Students want to see the electronics in their field robot's upper box while it rains, so the open top needs a see-through cover; one a year. From the robot's middle, the opening runs from the box front, 224 mm ahead, to a lid 118.5 mm behind with a 10 mm upstand; the box is 280 mm wide, and M5 screws enter its side rails 128.8 mm to each side, 23 mm behind the middle. A 120 mm fan, with a 114 mm bore and M4 threads on a 105 mm square, sits on top 57 mm ahead. Over it goes a rain hood whose skirts slope at 63° and are fixed by four M4 screws, 33 mm above the box, 103 mm to each side and 106 mm apart lengthwise. Expect sun, and temperature swings of 40 K.

For one cover, a mould makes no sense. Every face is therefore flat and every bend straight, so it can be laser cut from 2 mm polycarbonate, whose edges brown a little, and bent hot over a form. Polycarbonate is clear and survives knocks that would crack acrylic. Plain sheet, though, yellows and turns brittle after some years in the sun, so this is a UV-protected grade, bent with the protected side outward.

The flat top, 180 mm wide and 54 mm above the box, carries the fan. The sides fall at 63° to lie under the hood's skirts, then turn out into feet on the side rails. The front slopes at 29° so that water runs forward, and ends in a 4 mm drip lip just ahead of the box front. The rear wall drops behind the lid's upstand. The corners stay open after bending and are closed with sealant for plastic glazing. It also fills the gaps of about 1 mm that the cover leaves over the box front and between the rear wall and the lid, where water could otherwise run round the ends of the upstand. The sealant is laid once the cover is screwed down, so the program, which builds the bent sheet alone, leaves corners and gaps open. To take the cover off later, the sealant along the box front and the lid has to be cut, and laid anew afterwards.

Between the two foot screws, 258 mm apart, polycarbonate grows about 0.4 mm more than the aluminium frame over 40 K. The holes there are 6.6 mm for M5, which leaves room for it.

CAD program (CadQuery, mm):

```python
"""Clear cover. Origin on the box's top, over the robot's middle.

UV-protected polycarbonate, bent with the protected side outward. Corners and gaps are sealed once it is screwed down.
"""

import math
import cadquery as cq

SIDES = (1, -1)  # left, right
SHEET = 1.2
CHEEK_T = 3
CLEAR = {3: 3.4, 4: 4.5, 5: 5.5, 6: 6.6}  # ISO 273 medium
BAR = 20
HALF = BAR / 2
SIDE = 140
BOX_FRONT = -224
BOX_X = SIDE - SHEET - HALF
COVER_T, COVER_H, COVER_TOP_W, COVER_FRONT, COVER_REAR, COVER_SIDE_ANGLE, COVER_FRONT_ANGLE = 2, 54, 180, -131, 118, 63, 29
COVER_SCREW_Y = 23
DRIP_LIP = 4
DRIP_GAP = 0.5
FAN_HOLES = 105
FAN_BORE = 114
FAN_Y = -57
HOOD_H = 75
HOOD_SCREW_DOWN = 45
HOOD_SCREW_PITCH = 106


def four(x, y):
    return [(a * x, b * y) for a in SIDES for b in SIDES]


def pierce(d, points, plane):
    """Holes through a sheet at these points."""
    return cq.Workplane(plane).pushPoints(points).circle(d / 2).extrude((2 * CHEEK_T + 1) / 2, both=True)


def edge(point, out):
    """A sheet's edge: x points off the edge, and the sheet lies from z = 0 to its thickness."""
    return cq.Plane(origin=point, xDir=out, normal=(0, 0, 1))


def bend_height(thick, angle):
    """The bend axis's height over the sheet's underside; a positive angle bends up."""
    return 2 * thick if angle > 0 else -thick


def leaf_plane(root, thick, angle):
    """Where the flat begins again beyond a bend."""
    h, c, s = bend_height(thick, angle), math.cos(math.radians(angle)), math.sin(math.radians(angle))
    return cq.Plane(
        origin=root.toWorldCoords((h * s, 0, h * (1 - c))),
        xDir=root.xDir * c + root.zDir * s,
        normal=root.zDir * c - root.xDir * s,
    )


def flange(root, width, corners, angle, thick=COVER_T):
    """A bend on that edge and the leaf beyond it, by the corners of its outline. Gives the body and the leaf's plane."""
    h = bend_height(thick, angle)
    bend = (
        cq.Workplane(cq.Plane(origin=root.origin, xDir=root.yDir, normal=root.xDir))
        .moveTo(0, thick / 2)
        .rect(width, thick)
        .revolve(abs(angle), (0, h), (-1 if angle > 0 else 1, h))
    )
    plane = leaf_plane(root, thick, angle)
    leaf = cq.Workplane(plane).polyline([(0, -width / 2), *corners, (0, width / 2)]).close().extrude(thick)
    return bend.union(leaf), plane


def leaf_end(leaf, length, across=0):
    """The far edge of a leaf, for a further bend."""
    return cq.Plane(origin=leaf.toWorldCoords((length, across, 0)), xDir=leaf.xDir, normal=leaf.zDir)


SLOPE = math.radians(COVER_SIDE_ANGLE)
COVER_SIDE_L = (COVER_H - COVER_T - 3 * COVER_T * (1 - math.cos(SLOPE))) / math.sin(SLOPE)
COVER_FOOT_X = COVER_TOP_W / 2 + 3 * COVER_T * math.sin(SLOPE) + COVER_SIDE_L * math.cos(SLOPE)
HOOD_HALF = COVER_TOP_W / 2 + (2 * COVER_T - SHEET) * math.tan(SLOPE / 2) - (HOOD_H - SHEET - COVER_H) / math.tan(SLOPE)  # the skirts lie on the cover's sides
HOOD_EDGES = [edge((s * HOOD_HALF, FAN_Y, HOOD_H - SHEET), (s, 0, 0)) for s in SIDES]
HOOD_HOLES = [(HOOD_SCREW_DOWN, s * HOOD_SCREW_PITCH / 2) for s in SIDES]
NOSE_SLOPE, COVER_UNDER, COVER_END_X = math.radians(COVER_FRONT_ANGLE), COVER_H - COVER_T, COVER_FOOT_X - 2 * COVER_T - 0.3
COVER_NOSE_L = (COVER_FRONT - BOX_FRONT + DRIP_GAP - COVER_T) / math.cos(NOSE_SLOPE)  # carries the slope over the box's front

under, half, middle = COVER_UNDER, (COVER_REAR - COVER_FRONT) / 2, (COVER_REAR + COVER_FRONT) / 2
wide, nose, wall = COVER_END_X, COVER_FRONT - BOX_FRONT, COVER_UNDER - 2 * COVER_T

cover = cq.Workplane("XY", origin=(0, middle, under)).box(COVER_TOP_W, 2 * half, COVER_T, centered=(True, True, False))

for s in SIDES:
    corners = [(COVER_SIDE_L, -half - nose), (COVER_SIDE_L, half)]
    side, side_plane = flange(edge((s * COVER_TOP_W / 2, middle, under), (s, 0, 0)), 2 * half, [(u, s * v) for u, v in corners[::s]], -COVER_SIDE_ANGLE)
    foot_w, foot_l = 2 * half + nose, SIDE - COVER_FOOT_X
    foot, _ = flange(leaf_end(side_plane, COVER_SIDE_L, -s * nose / 2), foot_w, [(foot_l, -foot_w / 2), (foot_l, foot_w / 2)], COVER_SIDE_ANGLE)
    cover = cover.union(side).union(foot)

slope, slope_plane = flange(edge((0, COVER_FRONT, under), (0, -1, 0)), COVER_TOP_W, [(COVER_NOSE_L, -wide), (COVER_NOSE_L, wide)], -COVER_FRONT_ANGLE)
lip, _ = flange(leaf_end(slope_plane, COVER_NOSE_L), 2 * wide, [(DRIP_LIP, -wide), (DRIP_LIP, wide)], COVER_FRONT_ANGLE - 90)
rear, _ = flange(edge((0, COVER_REAR, under), (0, 1, 0)), COVER_TOP_W, [(wall, -wide), (wall, wide)], -90)
cover = cover.union(slope).union(lip).union(rear)

fan = cq.Plane.XY(origin=(0, FAN_Y, under))
cover = cover.cut(pierce(FAN_BORE, [(0, 0)], fan))
cover = cover.cut(pierce(CLEAR[4], four(FAN_HOLES / 2, FAN_HOLES / 2), fan))
cover = cover.cut(pierce(CLEAR[6], [(s * BOX_X, COVER_SCREW_Y) for s in SIDES], cq.Plane.XY()))
for root in HOOD_EDGES:
    cover = cover.cut(pierce(CLEAR[5], HOOD_HOLES, leaf_plane(root, SHEET, -COVER_SIDE_ANGLE)))

result = cover
```
